- The tilting wrist of a small robot: joins its pitch drive to its flange drive and encloses a bevel pair.
- Datum: where the two axes cross; x towards the tool, y along the pitch axis.
- Swings ±120° between fork cheeks at y = 31 and y = -32. Behind it a stop lug on the fork, from y = -32 to y = -22, comes within 37 mm of the pitch axis; the housing's flanks meet it beyond either end of the swing.
- Pitch drive's output at y = -19: 28 mm pilot, six M3 on an 18 mm circle, screwed from the +y side. Its fixed 40 mm body reaches into the housing.
- Opposite: a 37 mm ball bearing, 7 mm wide, outer face at y = 29.
- Flange drive: face at x = 57, body 40 mm across and 21 mm deep, four M3 on a 54 mm circle at 45°.
- Bevel gears: 20 mm from the crossing to their backs. They need grease in and air out.
- Needs a flat for an origin gauge. The pitch origin is set by a 3 mm gauge pin through the cheek at y = -32, at x = 31.5, z = 0.
- 4.2 N m steady, 8.3 N m peak. 1,000 a year; castings can't be heat-treated.

One smooth hollow body with two crossed bores suits a sand casting in A356, milled in four set-ups and painted. As-cast strength is enough for 8.3 N m. The mould parts at y = 0, but from y = -22 the disc round the pitch drive stands 7.4 mm out beyond the barrel and would lock the pattern in the sand. An outer sand core round the barrel, from y = 0 to y = -22, must form the disc's inner face.

The fork sets the width: the housing runs from y = -30 to 29, with 2 mm free on each side. From a barrel of 26 mm radius it sweeps out to a nose of 33 mm, which holds the flange drive's screws. Flats at y = ±28.5 keep the nose narrow.

From the left I bore the bearing seat, then 32 mm right through to y = -15. This makes room for the gears and lets a key reach the six pitch screws. They clamp a wall 4 mm thick. From the right, a 42 mm bore clears the drive's fixed body by 1 mm all round. The nose has a 40 mm seat 22 mm deep, then a 26 mm bore to the gears.

Two M3 plug holes on top are the grease inlet and the vent. In front of them a milled pad with four M3 threads takes the gauge.

The model, in build123d:

```python
"""Wrist housing."""

import functools
import math
from collections import namedtuple
from build123d import *

def polar(radius, angle, centre=(0, 0)):
    return centre[0] + radius * math.cos(math.radians(angle)), centre[1] + radius * math.sin(math.radians(angle))


def ring(diameter, count, first=0, centre=(0, 0)):
    """The centres of a bolt circle."""
    return [polar(diameter / 2, first + 360 * k / count, centre) for k in range(count)]


DRAFT = 1.1
STOCK = 1.5
BARREL_R, DISC_R, DISC_Y, NOSE_R, NOSE_X0, NOSE_X1, WRIST_LEFT, WRIST_RIGHT = 26, 33, -22, 33, 48, 57, 29, -30
NOSE_FLAT, NOSE_ROUND, WRIST_PAD, WRIST_PAD_HALF, WRIST_PAD_Z = 28.5, 3, (12, 27), 16, 31.5
J5_OUTPUT_Y, J5_SEAT_Y = -19, -15
LIGHT_PRESS = 0.012
J5_ORIGIN = (31.5, 0)
WAYS = {"+X": Vector(1, 0, 0), "-X": Vector(-1, 0, 0), "+Y": Vector(0, 1, 0), "-Y": Vector(0, -1, 0), "+Z": Vector(0, 0, 1), "-Z": Vector(0, 0, -1)}
CUT = Mode.SUBTRACT


def lean(length, angle=DRAFT):
    """How far a drafted face leans in over that length."""
    return abs(length) * math.tan(math.radians(angle))


def across(axis, level):
    """The sketch plane square to an axis; its coordinates are (y, z), (x, z) or (x, y)."""
    return {"X": Plane.YZ.offset(level), "Y": Plane.XZ.offset(-level), "Z": Plane.XY.offset(level)}[axis[-1]]


def spot(way, level, at=(0, 0), turn=0):
    """A place on such a plane, with its z pointing that way."""
    plane = across(way, level)
    return Plane(plane.from_local_coords(tuple(at)), plane.x_dir, WAYS[way]).location * Rot(0, 0, turn)


def corners(points, inset=0):
    """The corner circles of an anticlockwise polygon (u, v, radius), with its sides moved in by inset."""
    circles = []
    for before, here, after in zip(points[-1:] + points[:-1], points, points[1:] + points[:1]):
        a, b = ((Vector(q[:2]) - Vector(p[:2])).normalized() for p, q in ((before, here), (here, after)))
        radius = math.copysign(here[2], a.cross(b).Z)
        centre = Vector(here[:2]) - Vector(a.Y + b.Y, -a.X - b.X) * ((radius + inset) / (1 + a.dot(b)))
        circles.append((centre.X, centre.Y, radius))
    return circles


def oblong(u0, u1, v0, v1, radius):
    return corners([(u0, v0, radius), (u1, v0, radius), (u1, v1, radius), (u0, v1, radius)])


def tangents(circles, grow=0):
    """The straights of a band laid anticlockwise round circles (u, v, radius); a negative radius is a hollow."""
    straights = []
    for a, b in zip(circles, circles[1:] + circles[:1]):
        angle = math.degrees(math.atan2(b[1] - a[1], b[0] - a[0]) - math.acos((a[2] - b[2]) / math.dist(a[:2], b[:2])))
        straights.append((polar(a[2] + grow, angle, a), polar(b[2] + grow, angle, b)))
    return straights


def outline(circles, plane, grow=0):
    """The sketch inside that band."""
    with BuildSketch(plane) as sketch:
        if len(circles) == 1:
            with Locations(circles[0][:2]):
                Circle(circles[0][2] + grow)
        else:
            straights = tangents(circles, grow)
            with BuildLine():
                for (start, end), (onward, _) in zip(straights, straights[1:] + straights[:1]):
                    Line(start, end)
                    TangentArc(end, onward, tangent=Vector(end) - Vector(start))
            make_face()
    return sketch.sketch.face()


def pad(circles, axis, start, end, draft=0, grow=0, edge=0, mode=Mode.ADD):
    """Extrudes an outline along an axis, narrowing by the draft, with its far edge rounded."""
    with BuildPart() as feature:
        root = outline(circles, across(axis, start), grow)
        if draft:
            loft([root, outline(circles, across(axis, end), grow - lean(end - start, draft))], ruled=True)
        else:
            extrude(root, end - start, dir=WAYS["+" + axis])
        if edge:
            fillet(feature.edges().group_by(Axis((0, 0, 0), WAYS["+" + axis]))[-1 if end > start else 0], edge)
    add(feature.part, mode=mode)


def parted(circles, right, left, grow=0, edge=0, mode=Mode.ADD):
    """A side outline drafted both ways from the parting at y = 0."""
    with BuildPart() as feature:
        for end in (right, left):
            pad(circles, "Y", 0, end, DRAFT, grow, edge)
    add(feature.part, mode=mode)


def turned(profile, places=(Location(),), mode=Mode.ADD):
    """Revolves a half section (radius, z) about z, at each place."""
    with BuildPart() as feature:
        with BuildSketch(Plane.XZ):
            with BuildLine():
                Polyline(*profile, close=True)
            make_face()
        revolve(axis=Axis.Z)
    with Locations(*places):
        add(feature.part, mode=mode)


def block(x0, x1, y0, y1, z0, z1, mode=Mode.ADD):
    with Locations(((x0 + x1) / 2, (y0 + y1) / 2, (z0 + z1) / 2)):
        Box(abs(x1 - x0), abs(y1 - y0), abs(z1 - z0), mode=mode)


Holes = namedtuple("Holes", "kind d depth way level points head fine frame", defaults=([(0, 0)], None, None, Location()))
PITCH = {2.5: 0.45, 3: 0.5, 4: 0.7, 5: 0.8, 6: 1, 8: 1.25}
TAP_DRILL = {2.5: 2.05, 3: 2.5, 4: 3.3, 5: 4.2, 6: 5, 8: 6.8}
LEAD_IN = 0.5
DRILL_POINT = 0.182


def drilled_depth(row):
    """The depth of the drill's full diameter."""
    return row.depth + {"tap": 1.5 * PITCH.get(row.d, 0) + 0.25, "ream": 0.6}.get(row.kind, 0)


def drill_size(row):
    return round(row.d - row.fine if row.fine else {"tap": TAP_DRILL.get(row.d), "ream": row.d - 0.2}.get(row.kind, row.d), 2)


def holes(rows):
    """Cuts those holes."""
    for row in rows:
        r, over = row.d / 2, 0.01
        side = [(r + LEAD_IN, over), (r + LEAD_IN, 0), (r, -LEAD_IN)] if row.kind == "seat" else [(r, over)]
        if row.head:
            wide, deep = row.head[0] / 2, row.head[1]
            side = [(wide, over), (wide, -deep), (r, -(deep or wide - r))]
        side.append((r, -row.depth))
        if row.kind in ("bore", "seat"):
            tip = row.depth
        else:
            core = drill_size(row)
            side += [(core / 2, -row.depth), (core / 2, -drilled_depth(row))] * (core < row.d)
            tip = drilled_depth(row) + DRILL_POINT * core
        turned([(0, over), *side, (0, -tip)], [row.frame * spot(row.way, row.level, at) for at in row.points], CUT)


def wrist_side(y, end):
    """The wrist's side outline at y: half the barrel, sweeping on to the round nose."""
    barrel, nose, tip = BARREL_R - lean(y), math.sqrt(NOSE_R ** 2 - y ** 2), end - lean(y)
    with BuildSketch(across("Y", y)) as side:
        with BuildLine():
            ThreePointArc((0, barrel), (-barrel, 0), (0, -barrel))
            for up in (1, -1):
                Bezier((0, up * barrel), (NOSE_X0 / 3, up * barrel), (2 * NOSE_X0 / 3, up * nose), (NOSE_X0, up * nose))
            Polyline((NOSE_X0, nose), (tip, nose), (tip, -nose), (NOSE_X0, -nose))
        make_face()
    return side.sketch.face()


@functools.cache
def wrist_body(stock=0):
    with BuildPart() as body:
        for side in (1, -1):
            with BuildPart() as half:
                loft([wrist_side(side * NOSE_R * math.sin(math.asin(NOSE_FLAT / NOSE_R) * k / 4), NOSE_X1 + STOCK + lean(NOSE_FLAT)) for k in range(5)])
                flat = half.faces().sort_by(Axis.Y)[-1 if side > 0 else 0]
                fillet(flat.edges().sort_by(Axis.X)[:-1], NOSE_ROUND)
        pad([(0, 0, BARREL_R - NOSE_ROUND - 1)], "Y", NOSE_FLAT - 1, WRIST_LEFT + stock, 3)  # rim of the bearing's seat
        pad([(0, 0, DISC_R), (DISC_R, -8, 3), (DISC_R, 8, 3)], "Y", DISC_Y, WRIST_RIGHT - stock, DRAFT)
        parted(oblong(*WRIST_PAD, 10, WRIST_PAD_Z + 2, 2), -WRIST_PAD_HALF, WRIST_PAD_HALF, edge=1)
        if not stock:
            block(WRIST_PAD[0] - 1, WRIST_PAD[1] + 1, -20, 20, WRIST_PAD_Z, WRIST_PAD_Z + 3, CUT)
            pad([(0, 0, 50)], "X", NOSE_X1, NOSE_X1 + 5, mode=CUT)
    return body.part


J5_OUTPUT = ring(18, 6)
J6_FIXED = ring(54, 4, 45)
WRIST_PLUGS, WRIST_PLUG_Z = [(2, -12), (2, 12)], BARREL_R - 1.5  # grease inlet and vent of the bevel gears
WRIST_HOLES = [Holes("bore", 42, J5_OUTPUT_Y - 1 - WRIST_RIGHT, "-Y", WRIST_RIGHT), Holes("seat", 28, 1, "-Y", J5_OUTPUT_Y - 1), Holes("drill", 3.4, 6, "-Y", J5_OUTPUT_Y, J5_OUTPUT),
               Holes("seat", 37 - LIGHT_PRESS, 7, "+Y", WRIST_LEFT), Holes("bore", 32, WRIST_LEFT - 7 - J5_SEAT_Y, "+Y", WRIST_LEFT - 7), Holes("ream", 3, 5, "-Y", WRIST_RIGHT, [J5_ORIGIN]),
               Holes("seat", 40, 22, "+X", NOSE_X1), Holes("bore", 26, 28, "+X", NOSE_X1 - 22), Holes("tap", 3, 8, "+X", NOSE_X1, J6_FIXED),
               Holes("tap", 3, 5, "+Z", WRIST_PAD_Z, [(x, y) for x in (WRIST_PAD[0] + 3.5, WRIST_PAD[1] - 3.5) for y in (12.5, -12.5)]),
               Holes("tap", 3, 13, "+Z", WRIST_PLUG_Z + 2, WRIST_PLUGS, (6.5, 2))]

with BuildPart() as housing:
    add(wrist_body())
    holes(WRIST_HOLES)

result = housing.part
```
